A small servo motor turns a robot joint through a toothed belt, and this is the pulley on the motor. Its shaft is 8 mm across and 18 mm long, with a 3 mm key and a 0.5 mm flat opposite. The belt is HTD, 3 mm pitch, 6 mm wide and 225 mm long. It runs to a 42-tooth pulley that must reach 4,675 rpm and has a rim on the side toward the joint only. The motor may not pass 7,000 rpm; it gives 0.38 N m steadily and peaks near 0.9 N m. The shafts can be set between 53.4 and 60.4 mm apart, and the belt is slipped on with both pulleys in place. 4,000 a year.

The speed limit picks the tooth count. With 29 teeth the motor runs at 4,675 × 42 / 29 = 6,771 rpm; with 28 it would need 7,013. At 29 teeth the pitch radius is 13.85 mm, so a 0.9 N m peak pulls the belt with 65 N.

One rim, 31 mm across, stands 2 mm above the tooth tips on the side away from the other pulley's rim. Together the two keep the belt from running off either way. The open side faces the motor, so the belt goes on over the rim, with the shafts 53.4 mm apart. Its pitch line then lies at a radius of 17.1 mm over the rim and 20.05 mm on the other pulley, which takes 2 × 53.4 + π × (17.1 + 20.05) + 0.2 = 223.7 mm of the belt's 225 mm. The toothed length is 7.5 mm for the 6 mm belt.

The key carries the torque. An M3 set screw between the rim and the open end bears on the shaft's flat and only keeps the pulley from sliding. The body is turned from 6061 bar, which keeps the motor's inertia low; the grooves are milled and the keyway broached.

The part in FreeCAD (millimetres):

```python
"""J4 motor pulley."""

import math

import FreeCAD as App
import Part
from FreeCAD import Vector

KEY_WIDTH, KEY_DEPTH = 3, 1.8  # DIN 6885 A: width, depth of the seat
BELT_PITCH, BELT_WIDTH, TEETH = 3, 6, 29
BORE = 8
SET_SCREW = 3
CORD, ROOT, DEPTH, FLARE, TIP = 0.38, 1, 1.28, 12, 0.28  # cord above the tooth tips, radius of the floor, depth, slant of a flank, radius of the tips
PULLEY_BOSS = 1
PULLEY_RIM = 1
PULLEY_SPARE = 1.5
EDGE = 0.3
Z = Vector(0, 0, 1)


def polar(radius, angle):
    return Vector(radius * math.cos(math.radians(angle)), radius * math.sin(math.radians(angle)), 0)


def turned(profile):
    """A body of revolution about z, from (radius, z) corners."""
    points = [Vector(r, 0, z) for r, z in profile]
    return Part.Face(Part.makePolygon(points + points[:1])).revolve(Vector(), Z, 360)


def mirrored(point):
    return Vector(point.x, -point.y, 0)


def arc(start, middle, end):
    return Part.Arc(start, middle, end).toShape()


def line(start, end):
    return Part.LineSegment(start, end).toShape()


def groove_flank(tip):
    """One side of the groove on x: the floor's middle, both ends of the flank, and the middle and end of the tip's radius."""
    centre, along, across = Vector(tip - DEPTH + ROOT, 0, 0), polar(1, FLARE), polar(1, FLARE + 90)
    foot = centre + across * (ROOT + TIP)
    rise = math.sqrt((tip - TIP) ** 2 - foot.dot(across) ** 2) - foot.dot(along)
    tip_centre = foot + along * rise
    outward = tip_centre * (1 / tip_centre.Length)
    bisector = outward - across
    middle = tip_centre + bisector * (TIP / bisector.Length)
    start = centre + across * ROOT
    return centre - Vector(ROOT, 0, 0), start, start + along * rise, middle, outward * tip


tip = round(BELT_PITCH * TEETH / (2 * math.pi) - CORD, 2)
rim = PULLEY_BOSS + PULLEY_RIM
height = BELT_WIDTH + PULLEY_SPARE
top = rim + height

# toothed part, with a chamfer on its open end
floor, start, end, middle, crest = groove_flank(tip)
step = 360 / TEETH
next_crest = App.Rotation(Z, step).multVec(mirrored(crest))
tooth = [
    arc(mirrored(crest), mirrored(middle), mirrored(end)),
    line(mirrored(end), mirrored(start)),
    arc(mirrored(start), floor, start),
    line(start, end),
    arc(end, middle, crest),
    arc(crest, polar(tip, step / 2), next_crest),
]
outline = Part.Wire([edge.rotated(Vector(), Z, k * step) for k in range(TEETH) for edge in tooth])
toothed = Part.Face(outline).extrude(Vector(0, 0, height)).translated(Vector(0, 0, rim))
toothed = toothed.common(Part.makeCone(tip - EDGE + height, tip - EDGE, height, Vector(0, 0, rim)))

# boss and rim
boss_r, rim_r = (BORE + 2.5) / 2, round(2 * tip + 4) / 2
flange = turned([
    (0, 0),
    (boss_r - EDGE, 0),
    (boss_r, EDGE),
    (boss_r, PULLEY_BOSS),
    (rim_r - EDGE, PULLEY_BOSS),
    (rim_r, PULLEY_BOSS + EDGE),
    (rim_r, rim - EDGE),
    (rim_r - EDGE, rim),
    (0, rim),
])
wheel = flange.fuse(toothed).removeSplitter()

# bore
r = BORE / 2
wheel = wheel.cut(turned([(0, 0), (r + EDGE, 0), (r, EDGE), (r, top - EDGE), (r + EDGE, top), (0, top)]))

# set screw
wheel = wheel.cut(Part.makeCylinder(SET_SCREW / 2, tip, Vector(0, 0, rim + height / 2), Vector(1, 0, 0)))

# keyway
reach = r - KEY_DEPTH + KEY_WIDTH + 0.2
wheel = wheel.cut(Part.makeBox(reach, KEY_WIDTH, 60, Vector(-reach, -KEY_WIDTH / 2, -30)))

result = wheel.removeSplitter()
Part.show(result)
```
